The middle band of a servo's case joins two plastic covers and carries away the heat of a motor that loses up to 2.1 W without pause. Measured from its lower seam and its centre, it is 15.3 mm high and must pass a 41 × 20.5 mm cut-out. The motor, 17 mm across, stands at y −8.75 and spans z −3.1 to 13.9. A gear deck enters from above with a spigot 38.5 × 18.2 mm, 1.4 mm deep; pilots of the same outline enter 0.7 mm from below. Four 2 mm screws run through at x ±7.5, y ±17.7. A board 17.4 mm wide, between y −2 and 17.9, is pressed upward and must stop with its top at z 0.8. A potentiometer 10 mm across, with a flange 16.8 mm wide at its top, hangs at y 10.25, down to z 7.4. The yearly need is 30,000.

Heat and a constant height point to aluminium with one section from end to end. I extrude 6063-T6, saw it, mill both ends, bore the motor's seat and anodise it.

The outside is 40.3 × 20 mm with 1.2 mm walls. The seat is extruded at 16.5 mm and bored to 17.05, so the motor slides in with 0.025 mm a side and passes its heat across a thin gap. A 9 mm opening in the seat joins it to the space at the motor end. That leaves two hollows in the die instead of three, and avoids a slit of about 0.5 mm behind the seat.

Milled recesses, 38.7 × 18.4 mm, take the covers' spigots with 0.1 mm a side. They are 1.5 mm deep above and 0.8 below, and leave a 0.8 mm rim. Short ribs on the side walls reach 1.4 mm inward over the board's edge; the lower recess cuts them to z 0.8, where they stop the board. The inner corners clear the screws.

The model, in FreeCAD:

```python
"""Middle case."""

import math
import FreeCAD as App
import Part
from FreeCAD import Vector

Z_SLEEVE = 4.8
Z_DECK = 20.1
SCREW_X = 7.5
LEAD_IN = 0.3
STAGES = {1: (0.3, 9, 46), 2: (0.3, 11, 49), 3: (0.4, 10, 35), 4: (0.5, 10, 33)}
CENTRES = {k: m * (pinion + wheel) / 2 for k, (m, pinion, wheel) in STAGES.items()}
Y_OUT = 10.25
Y_CENTRE = Y_OUT - CENTRES[4]
Y_MOTOR = Y_CENTRE - CENTRES[1]
EDGE = 0.1  # added to the fillets where the motor seat meets the side walls
SLEEVE_W, SLEEVE_L, SLEEVE_R, SLEEVE_EDGE = 20, 40.3, 1.2, 0.15
SLEEVE_H = Z_DECK - Z_SLEEVE
SLEEVE_WALL, SLEEVE_RIM, REBATE_R = 1.2, 0.8, 1.3
TOP_REBATE, BOTTOM_REBATE = 1.5, 0.8
SEAT_D, SEAT_OPENING = 17.05, 9
SIDE_RIB_Y, END_RIB_X, SLEEVE_RIB_H, PROFILE_R = 14.2, 5.6, 1.4, 0.5
REBATE_W, REBATE_L = SLEEVE_W - 2 * SLEEVE_RIM, SLEEVE_L - 2 * SLEEVE_RIM


def outline(arcs):
    """A face bounded by arcs (x, y, radius, start, end) joined by straight lines; radius 0 is a sharp corner."""
    runs = []
    for x, y, r, start, end in arcs:
        angles = [math.radians(a) for a in (start, (start + end) / 2, end)]
        runs.append([Vector(x + r * math.cos(a), y + r * math.sin(a), 0) for a in angles])
    edges = []
    for i, (p, q, s) in enumerate(runs):
        if arcs[i][2] > 0:
            edges.append(Part.Arc(p, q, s).toShape())
        following = runs[(i + 1) % len(runs)][0]
        if s.distanceToPoint(following) > 1e-6:
            edges.append(Part.LineSegment(s, following).toShape())
    return Part.Face(Part.Wire(edges))


def rounded_plan(w, l, r):
    x, y = w / 2 - r, l / 2 - r
    return outline([(x, y, r, 0, 90), (-x, y, r, 90, 180), (-x, -y, r, 180, 270), (x, -y, r, 270, 360)])


def rib(x, y, angle):
    """A round-nosed rib standing on a wall at (x, y)."""
    r = SLEEVE_WALL / 2
    nose = SLEEVE_RIB_H - r
    face = outline([(nose, 0, r, -90, 90), (-SLEEVE_WALL, r, 0, 0, 0), (-SLEEVE_WALL, -r, 0, 0, 0)])
    solid = face.extrude(Vector(0, 0, SLEEVE_H))
    solid.Placement = App.Placement(Vector(x, y, 0), App.Rotation(Vector(0, 0, 1), angle))
    return solid


def sleeve_voids():
    """The voids of a thin box with a C-shaped motor seat and ribs beside the screws."""
    inside_w, inside_l = SLEEVE_W - 2 * SLEEVE_WALL, SLEEVE_L - 2 * SLEEVE_WALL
    corner_r = inside_w / 2 - SCREW_X
    corner_x, corner_y = SCREW_X, inside_l / 2 - corner_r
    ring_r = SEAT_D / 2 + SLEEVE_WALL

    # fillets between the seat and the side walls
    wall_r = PROFILE_R + EDGE
    wall_x = inside_w / 2 - wall_r
    wall_y = math.sqrt((ring_r + wall_r) ** 2 - wall_x ** 2)
    wall_a = math.degrees(math.atan2(wall_y, wall_x))

    # fillets at the ends of the C
    tip_x = SEAT_OPENING / 2 + PROFILE_R
    tip_y = math.sqrt((ring_r - PROFILE_R) ** 2 - tip_x ** 2)
    tip_a = math.degrees(math.atan2(tip_y, tip_x))

    upper = outline([
        (0, Y_MOTOR, ring_r, 180 - wall_a, wall_a),
        (wall_x, Y_MOTOR + wall_y, wall_r, 180 + wall_a, 360),
        (corner_x, corner_y, corner_r, 0, 90),
        (-corner_x, corner_y, corner_r, 90, 180),
        (-wall_x, Y_MOTOR + wall_y, wall_r, 180, 360 - wall_a),
    ]).extrude(Vector(0, 0, SLEEVE_H))
    for x, y, angle in (
        (-inside_w / 2, SIDE_RIB_Y, 0),
        (inside_w / 2, SIDE_RIB_Y, 180),
        (-END_RIB_X, inside_l / 2, -90),
        (END_RIB_X, inside_l / 2, -90),
    ):
        upper = upper.cut(rib(x, y, angle))

    lower = outline([
        (-corner_x, -corner_y, corner_r, 180, 270),
        (corner_x, -corner_y, corner_r, 270, 360),
        (wall_x, Y_MOTOR - wall_y, wall_r, 0, 180 - wall_a),
        (0, Y_MOTOR, ring_r, -wall_a, -tip_a),
        (tip_x, Y_MOTOR - tip_y, PROFILE_R, -tip_a, -180),
        (SEAT_OPENING / 2, Y_MOTOR, 0, 0, 0),
        (-SEAT_OPENING / 2, Y_MOTOR, 0, 0, 0),
        (-tip_x, Y_MOTOR - tip_y, PROFILE_R, 0, tip_a - 180),
        (0, Y_MOTOR, ring_r, tip_a - 180, wall_a - 180),
        (-wall_x, Y_MOTOR - wall_y, wall_r, wall_a, 180),
    ]).extrude(Vector(0, 0, SLEEVE_H))
    return upper, lower


rebate, seat, seat_top = rounded_plan(REBATE_W, REBATE_L, REBATE_R), SEAT_D / 2, SLEEVE_H - TOP_REBATE

case = rounded_plan(SLEEVE_W, SLEEVE_L, SLEEVE_R).extrude(Vector(0, 0, SLEEVE_H))
case = case.makeChamfer(SLEEVE_EDGE, [e for e in case.Edges if e.BoundBox.ZLength < 0.01])
for void in sleeve_voids():
    case = case.cut(void)

# rebates for the deck and the bottom cover, and the motor seat
case = case.cut(rebate.extrude(Vector(0, 0, BOTTOM_REBATE)))
case = case.cut(rebate.translated(Vector(0, 0, seat_top)).extrude(Vector(0, 0, TOP_REBATE)))
bore = Part.makeCylinder(seat, seat_top - LEAD_IN, Vector(0, Y_MOTOR, 0))
lead_in = Part.makeCone(seat, seat + LEAD_IN, LEAD_IN, Vector(0, Y_MOTOR, seat_top - LEAD_IN))
case = case.cut(bore.fuse(lead_in))

result = case.removeSplitter()
Part.show(result)
```
